The tilting body of a robot's hand. Tilt axis y and tool axis -x cross at the datum; z is up.

- Fork cheeks at y ±41.
- Tilt reducer: 76 mm output face at y 36, eight M6 threads on a 42 mm circle.
- Opposite: bearing 65 mm outside, 7 wide, with a 7 mm seal outboard.
- Two mitre gears in oil, 43 mm across, backs 28 mm from the datum, on -y and -x. The -x shaft's cartridge is 44 mm, its 64 mm flange seated at x -96 with four M4 on 54 mm.
- Hand reducer at x -118: spigot 72 x 10 mm, eight M5 on 82 mm.
- At ±132° tilt, 20 mm buffers meet it at x -99, y 29, z ±37.
- Zero pin at x -46, face y -40. Gauge holder at x -111.5, y -50, two M5 at z ±6.

Tilt torque peaks at 213 N m. 1,000 a year.

Two crossing cylinders follow the two axes: a drum 100 mm across and 78 mm long, which leaves 2 mm at each cheek, and a nose toward the tool. A gravity die-casting in A356 keeps this far end of the arm light; the seats are machined from five sides.

The gear room is 58 mm across and opens through the bearing's side. The tilt reducer's screws go in that way, and their heads are sunk in a web 13 mm thick. Eight M6 of class 12.9, at 16 kN each, hold 8 × 16,000 × 0.15 × 0.021 = 400 N m by friction, against 213.

The nose is 70 mm across, with 13 mm of wall round the cartridge. It widens to 94 mm only for its last 15 mm, where the hand reducer's screws need metal.

Two cast ears meet the buffers squarely. Bosses carry the zero pin and the gauge holder. Oil plugs, M10, sit at top and bottom, so the room can be drained.

The part in FreeCAD (millimetres):

```python
"""Swing body."""

import math

import FreeCAD as App
import Part
from FreeCAD import Vector

HAND = 158
A5_RANGE = (-130, 130)
PRESS = 0.01
LEAD_IN = 0.5
DRAFT = 1.5
SPOT = 2
PITCH = {4: 0.7, 5: 0.8, 10: 1.5}
CLEAR = {6: 6.6}
PLAIN_WASHER = {6: (6.4, 12, 1.6)}  # ISO 7089, 300 HV
SEAL_W = 7
OIL_THREAD, OIL_FACE, OIL_WAY = 10, 22, 8
B6810 = {"bore": 50, "outside": 65, "width": 7, "inner": 55}
WRIST_BUFFER = {"d": 20, "high": 10}
OVERRUN = 2
GAUGE_REACH = 16
NOTCH_HEAD = (9, 3)
NOTCH_SHANK = (6, 5)
NOTCH_FACE = 12
HOLDER = (52, 25, 12)
HOLDER_REACH = 35
HOLDER_SCREWS = ((0, -6), (0, 6))
HOLDER_FACE = 36
HOLDER_GAP = GAUGE_REACH - HOLDER[2]
A5_GEAR = {"hub": 76, "out_circle": 42, "out_count": 8}
A6_GEAR = {"circle": 82, "back": 10, "back_d": 72, "out": 18}
WAVE_FLANGE = 8
WAVE_SCREWS = 8
FORK_BRIDGE = 84
POCKET_Y = 56
HUB_DEPTH = 3
FORK_SLOPE = ((FORK_BRIDGE, 36), (150, 54))
A5_STOP_AT = (13, 29)
SWING_R, SWING_Y, SWING_FLOOR, SWING_BORE, NECK_R, HEAD_R = 50, 39, 23, 58, 35, 47
NECK_END = 28
HEAD_L = 15
A5_GAUGE_R = 46
A6_GAUGE = (46, 2.5)
FLANGE_T = 14
A6_SEAT = HAND - FLANGE_T - A6_GEAR["out"]
NOSE = A6_SEAT - WAVE_FLANGE
SHIM_T = 0.5
NOSE_CARTRIDGE = {"d": 44, "seat": 96 + SHIM_T, "flange": 64, "circle": 54, "count": 4}
WAYS = {"+X": (1, 0, 0), "-X": (-1, 0, 0), "+Y": (0, 1, 0), "-Y": (0, -1, 0), "+Z": (0, 0, 1), "-Z": (0, 0, -1)}


def plane_at(origin, x_dir, z_dir):
    return App.Placement(origin, App.Rotation(x_dir, z_dir.cross(x_dir), z_dir, "ZXY"))


def facing(way, x=0, y=0, z=0):
    x_dir = Vector(0, 1, 0) if "X" in way else Vector(1, 0, 0)
    return plane_at(Vector(x, y, z), x_dir, Vector(*WAYS[way]))


def shifted(plane, u=0, v=0, w=0):
    """The plane moved along its own axes."""
    return plane * App.Placement(Vector(u, v, w), App.Rotation())


def normal(plane):
    return plane.Rotation.multVec(Vector(0, 0, 1))


def polar(r, angle):
    return r * math.cos(math.radians(angle)), r * math.sin(math.radians(angle))


def circle_of(d, count, start=0):
    return [polar(d / 2, start + 360 * k / count) for k in range(count)]


def hub_holes(gear):
    return circle_of(gear["out_circle"], gear["out_count"], 180 / gear["out_count"])


def outline(points, plane):
    """A closed polygon; a third number rounds that corner."""
    corners = [plane.multVec(Vector(p[0], p[1], 0)) for p in points]
    count = len(points)
    joints = []
    for i, corner in enumerate(corners):
        if len(points[i]) < 3:
            joints.append((corner, None, corner))
            continue
        r = points[i][2]
        back = (corners[i - 1] - corner).normalize()
        ahead = (corners[(i + 1) % count] - corner).normalize()
        half = back.getAngle(ahead) / 2
        reach = r / math.tan(half)
        middle = corner + (back + ahead).normalize() * (r / math.sin(half) - r)
        joints.append((corner + back * reach, middle, corner + ahead * reach))
    edges = []
    for i, (start, middle, end) in enumerate(joints):
        if middle is not None:
            edges.append(Part.Arc(start, middle, end).toShape())
        edges.append(Part.LineSegment(end, joints[(i + 1) % count][0]).toShape())
    return Part.Wire(edges)


def turned(points, plane):
    """Revolves (radius, height) corners about the plane's normal."""
    section = plane * App.Placement(Vector(0, 0, 0), App.Rotation(Vector(1, 0, 0), 90))
    return Part.Face(outline(points, section)).revolve(plane.Base, normal(plane), 360)


def oblong(w, h, r, x=0, y=0):
    return [(x + u * w / 2, y + v * h / 2, r)[:3 if r else 2] for u, v in ((-1, -1), (1, -1), (1, 1), (-1, 1))]


def machined(kind, plane, d, depth, points=((0, 0),)):
    """The tools for a machined feature. A tapped hole is drilled three pitches past its thread."""
    r = d / 2
    wall = [(r, 0), (r, -depth)]
    if kind == "tap":
        wall += [(r - PITCH[d] / 2, -depth), (r - PITCH[d] / 2, -depth - 3 * PITCH[d])]
    if kind == "seat":
        wall[:1] = [(r + LEAD_IN, 0), (r, -LEAD_IN)]
    profile = [(0, 0), *wall, (0, wall[-1][1])]
    return [turned(profile, shifted(plane, u, v)) for u, v in points]


def oil_port(name, seat, wall, sunk=SPOT):
    """A flat for the plug's seal, its thread, and the way on through the wall."""
    return {
        f"{name} face": machined("recess", shifted(seat, w=sunk), OIL_FACE, sunk),
        f"{name} way": machined("drill", seat, OIL_WAY, wall),
        name: machined("tap", seat, OIL_THREAD, 11),
    }


def notch_seat(axis, top):
    """For a notch pin whose top lies in that plane, its V along the plane's x."""
    return {
        f"{axis} notch face": machined("spot", top, NOTCH_FACE, NOTCH_HEAD[1]),
        f"{axis} notch": machined("ream", shifted(top, w=-NOTCH_HEAD[1]), NOTCH_SHANK[0], NOTCH_SHANK[1] + 0.5),
    }


def holder_seat(pad):
    return {
        "holder face": machined("recess", shifted(pad, w=SPOT), HOLDER_FACE, SPOT),
        "holder screws": machined("tap", pad, 5, 9.5, HOLDER_SCREWS),
    }


def boss(plane, d, high):
    """A cast boss with its top in the plane."""
    return turned([(0, -high), (d / 2 + high / 5, -high), (d / 2, 0), (0, 0)], plane)


def cartridge_holes(cartridge):
    return circle_of(cartridge["circle"], cartridge["count"], 180 / cartridge["count"])


def a5_stop(side):
    """A buffer's seat on the slope above or below the fork's bridge."""
    start, end = (Vector(x, A5_STOP_AT[1], side * z) for x, z in FORK_SLOPE)
    along = (end - start).normalize()
    return plane_at(start + along * A5_STOP_AT[0], along, along.cross(Vector(0, side, 0)))


TRUNNION_DEPTH = SEAL_W + B6810["width"]
NOSE_FLOOR = facing("-X", SHIM_T - NOSE_CARTRIDGE["seat"])
HOLDER_PAD = facing("-Y", FLANGE_T - HAND - A6_GAUGE[1] + HOLDER_REACH, -A6_GAUGE[0] - HOLDER_GAP)
SWING_CUTS = {
    "bearing seat": machined("seat", facing("-Y", y=-SWING_Y), B6810["outside"] - PRESS, TRUNNION_DEPTH),
    "gear room": machined("recess", facing("-Y", y=TRUNNION_DEPTH - SWING_Y), SWING_BORE, SWING_Y + SWING_FLOOR - TRUNNION_DEPTH),
    "screw heads": machined("spot", facing("-Y", y=SWING_FLOOR), 13, 6 + PLAIN_WASHER[6][2], hub_holes(A5_GEAR)),
    "hub seat": machined("seat", facing("+Y", y=SWING_Y), A5_GEAR["hub"], HUB_DEPTH),
    "hub screws": machined("drill", facing("+Y", y=SWING_Y - HUB_DEPTH), CLEAR[6], 6, hub_holes(A5_GEAR)),
    "case seat": machined("seat", facing("-X", -NOSE), A6_GEAR["back_d"], A6_GEAR["back"]),
    "flange room": machined("recess", facing("-X", A6_GEAR["back"] - NOSE), NOSE_CARTRIDGE["flange"] + 1, NOSE - A6_GEAR["back"] + NOSE_FLOOR.Base.x),
    "cartridge": machined("seat", NOSE_FLOOR, NOSE_CARTRIDGE["d"], NOSE_CARTRIDGE["seat"] - SHIM_T - 18),
    "cartridge screws": machined("tap", NOSE_FLOOR, 4, 8, cartridge_holes(NOSE_CARTRIDGE)),
    "case screws": machined("tap", facing("-X", -NOSE), 5, 9.5, circle_of(A6_GEAR["circle"], WAVE_SCREWS, 22.5)),
    **notch_seat("A5", facing("-Y", -A5_GAUGE_R, GAUGE_REACH - POCKET_Y)),
    **holder_seat(HOLDER_PAD),
    **oil_port("filler", facing("+Z", z=SWING_R - SPOT), 20),
    **oil_port("drain", facing("-Z", z=SPOT - SWING_R), 20),
}


def swing_casting():
    barrel = turned([(0, -SWING_Y), (SWING_R - 2, -SWING_Y, 5), (SWING_R, 0), (SWING_R - 2, SWING_Y, 5), (0, SWING_Y)], facing("+Y"))
    neck = turned([(0, 20), (NECK_R, 20), (NECK_R, NOSE - NECK_END, 10), (HEAD_R, NOSE - HEAD_L, 3), (HEAD_R, NOSE), (0, NOSE)], facing("-X"))
    notch_boss = boss(facing("-Y", -A5_GAUGE_R, -SWING_Y), 17, 8)
    pad = Part.makeLoft([outline(oblong(16 + grow, HOLDER[1] + grow, 0), shifted(HOLDER_PAD, w=SPOT - down)) for down, grow in ((0, 0), (9, 2))], True, True)
    ears = []
    for side in (1, -1):  # ears that meet the fork's buffers
        swung = App.Placement(Vector(0, 0, 0), App.Rotation(Vector(0, 1, 0), -side * (A5_RANGE[1] + OVERRUN)))
        face = swung * shifted(a5_stop(side), w=WRIST_BUFFER["high"])
        parting = plane_at(Vector(face.Base.x, 0, face.Base.z), normal(face), Vector(0, 1, 0))
        lean = A5_STOP_AT[1] * math.tan(math.radians(DRAFT))
        inset = SWING_Y * math.tan(math.radians(DRAFT))
        w, h = 26, WRIST_BUFFER["d"] + 2
        foot = outline(oblong(w, h, 3, 13 - lean), parting)
        top = outline(oblong(w - 2 * inset, h - 2 * inset, 3 - inset, 13 - lean), shifted(parting, w=SWING_Y))
        ears.append(Part.makeLoft([foot, top], True, True))
    casting = barrel.multiFuse([neck, notch_boss, pad, *ears])
    beyond_nose = Part.makeBox(40, 160, 160, Vector(-NOSE - 40, -80, -80))
    return casting.cut(beyond_nose).removeSplitter()


swing = swing_casting().cut([tool for tools in SWING_CUTS.values() for tool in tools])

result = swing.removeSplitter()
Part.show(result)
```
